Design the tray-side half of the middle link in a three-link arm worn beside the little finger. A 3 mm lid closes it; depths count from the lid's joint face, positions from axis A2. Axis A3 is 33 mm away.

At A2, an 8 mm axle runs in a bush 10 mm outside, at 7 to 11 mm depth; its 10.6 mm head lies behind that, to 12.1 mm. At A3, a shaft runs in a bush 5.5 mm outside, at 9.2 to 12.2 mm. Its 16 mm crank fills 0.1 to 9.1 mm.

A coupling rod lies at 2.9 to 6.9 mm. Its eye, 4.7 mm in radius, rides on a pin 9.2 mm from A2 that swings from 75 to 23 degrees off the line to A3, on the palm side.

A 5 mm drive pin stands 8.8 mm from A2, at 84 degrees on the other side, and reaches 11.5 mm deep. It brings up to 1,290 N; the lid holds it too. A 0.5 mm film covers the hand side. 500 a year, as light as possible.

All the seats must line up with the lid's, so I mill the tray from 7075 and cut the rod's room and every seat in one set-up. A casting would need the same machining again.

The outline is an egg, 15 mm in radius round A2 and 16.5 round A3, 64.5 × 33 mm. The tray is 12.7 mm deep with a 1.5 mm floor, recessed by 0.5 mm for the film.

Walls are 1.5 mm, but 1.25 round A2. There the rod's eye sweeps out to 9.2 × sin 75° + 4.7 = 13.6 mm from the centreline, and a 1.5 mm wall would leave it practically no gap.

The drive pin's 1,290 N and the axle's bush sit close together, so one boss on the floor holds both and carries the force straight between them. It ends at 7.0 mm depth, 0.1 mm clear of the rod.

Three M2 screws in the wall's bosses hold the lid. The drive pin and a dowel in a fourth boss locate it. Cream paint finishes it.

The part in CadQuery (millimetres):

```python
"""Middle link. A tray for the second coupling rod and its crank, open toward the first link. One boss on its floor holds the axle's inner bush and the end of the drive pin (CRANK_PIN).
The origin lies on A2, level with the outer face of the hand side; z runs toward the lid, whose joint face is at z = 12.7, x toward A3 and y toward the palm."""

import math
import cadquery as cq

PRESS = 0.02
LEAD_IN = 0.3
AXLE = 8
ROD_PIN = 5
PIN = 4
JOURNAL_BUSH = (AXLE, 10, 4)
SHORT_BUSH = (PIN, 5.5, 3)
DOWEL = 2.5
LINK_1_ANGLE = 41
LINK_2_ANGLE = 35
LINK_2 = 33
LINK_WALL = 1.5
EYE_WALL = 1.25
POST = 2
LINK_2_X = 51.5
LID_X = 64.2
OVAL_SMALL = 15
OVAL_LARGE = 16.5
COVER = 0.5
LID_SCREWS, LID_DOWEL = [(-12.2, 2), (22, -13.4), (42, 10.5)], (44.5, -8)
COUPLING_1 = ((10.5, 85), (8.8, -90))
AXLE_HEAD = 10.6
AXLE_HEAD_X = (52.1, 53.1)
BUSH_BOSS = 6.4
PIN_BOSS = 4.2


def polar(radius, angle, centre=(0, 0)):
    return centre[0] + radius * math.cos(math.radians(angle)), centre[1] + radius * math.sin(math.radians(angle))


def tapped(part, points, size, depth):
    """Blind tapped holes at the points, with the tap drill running on."""
    part = part.pushPoints(points).hole(size, depth)
    return part.pushPoints(points).hole(size - THREAD_PITCH[size], depth + 1.6 * THREAD_PITCH[size])


def seat(part, point, diameter, depth=None):
    """A reamed or bored seat with a lead-in, at the point; under a blind reamed one the drill runs on."""
    part = part.pushPoints([point]).cskHole(diameter, diameter + 2 * LEAD_IN, 90, depth)
    if depth and diameter < 7:
        part = part.pushPoints([point]).hole(round(diameter - 0.2, 1), depth + 0.6)
    return part


THREAD_PITCH = {2: 0.4, 2.5: 0.45, 3: 0.5, 4: 0.7}


def round_off(sketch, wall, radius):
    """Fillets the corners in which bosses meet the wall of a pocket."""
    ends = wall.Vertices()

    def is_corner(vertex):
        return vertex.distance(wall) < 1e-4 and min(vertex.distance(end) for end in ends) > 1e-3

    return sketch.reset().vertices().filter(is_corner).fillet(radius).reset()


def lobe(radius, centre, end):
    """A round on the origin and another at `centre`, joined by tangents."""
    way, lean = math.degrees(math.atan2(centre[1], centre[0])), math.degrees(math.asin((radius - end) / math.hypot(*centre)))
    return (
        cq.Workplane("XY")
        .moveTo(*polar(radius, way + 90 - lean))
        .threePointArc(polar(radius, way + 180), polar(radius, way - 90 + lean))
        .lineTo(*polar(end, way - 90 + lean, centre))
        .threePointArc(polar(end, way, centre), polar(end, way + 90 - lean, centre))
        .close()
    )


BEND_2 = LINK_2_ANGLE - LINK_1_ANGLE
A3 = (LINK_2, 0)
CRANK_PIN = polar(COUPLING_1[1][0], COUPLING_1[1][1] - BEND_2)  # on the middle link


def oval(inset=0.0):
    return lobe(OVAL_SMALL - inset, A3, OVAL_LARGE - inset)


FLOOR_2_X, JOURNAL_BUSH_X, END_BUSH_X = LINK_2_X + COVER + LINK_WALL, AXLE_HEAD_X[1] + 0.1, LINK_2_X + COVER
LID_DOWEL_SEAT = 5.4

thick, floor, boss, seat_top = (x - LINK_2_X for x in (LID_X, FLOOR_2_X, JOURNAL_BUSH_X + JOURNAL_BUSH[2], END_BUSH_X + SHORT_BUSH[2]))

link = oval().extrude(thick).faces("<Z").edges().fillet(1)
link = link.cut(oval(LINK_WALL).extrude(COVER))

wall = lobe(OVAL_SMALL - EYE_WALL, A3, OVAL_LARGE - LINK_WALL).val()
for low, high in ((boss, thick), (floor, boss)):
    room = cq.Sketch().face(wall).push([*LID_SCREWS, LID_DOWEL]).circle(POST + 0.5, mode="s").reset()
    if low == floor:
        room = room.face(lobe(BUSH_BOSS, tuple(2 * c for c in CRANK_PIN), PIN_BOSS - 1).val(), mode="s")
    room = round_off(room.clean(), wall, 1.6)
    link = link.cut(cq.Workplane("XY", origin=(0, 0, low)).placeSketch(room).extrude(high - low))

link = link.union(cq.Workplane("XY", origin=(*A3, floor)).circle(SHORT_BUSH[1] / 2 + 1.7).extrude(seat_top - floor))
link = seat(link.copyWorkplane(cq.Workplane("XY", origin=(0, 0, seat_top))), A3, SHORT_BUSH[1])

link = link.copyWorkplane(cq.Workplane("XY", origin=(0, 0, boss)))
link = seat(link, (0, 0), JOURNAL_BUSH[1])
link = seat(link, CRANK_PIN, ROD_PIN - PRESS)
link = link.cut(cq.Workplane("XY").circle(AXLE_HEAD / 2 + 0.2).extrude(JOURNAL_BUSH_X - LINK_2_X))

link = link.copyWorkplane(cq.Workplane("XY", origin=(0, 0, thick)))
link = tapped(link, LID_SCREWS, 2, 6)
link = seat(link, LID_DOWEL, DOWEL - PRESS, LID_DOWEL_SEAT)

result = link
```
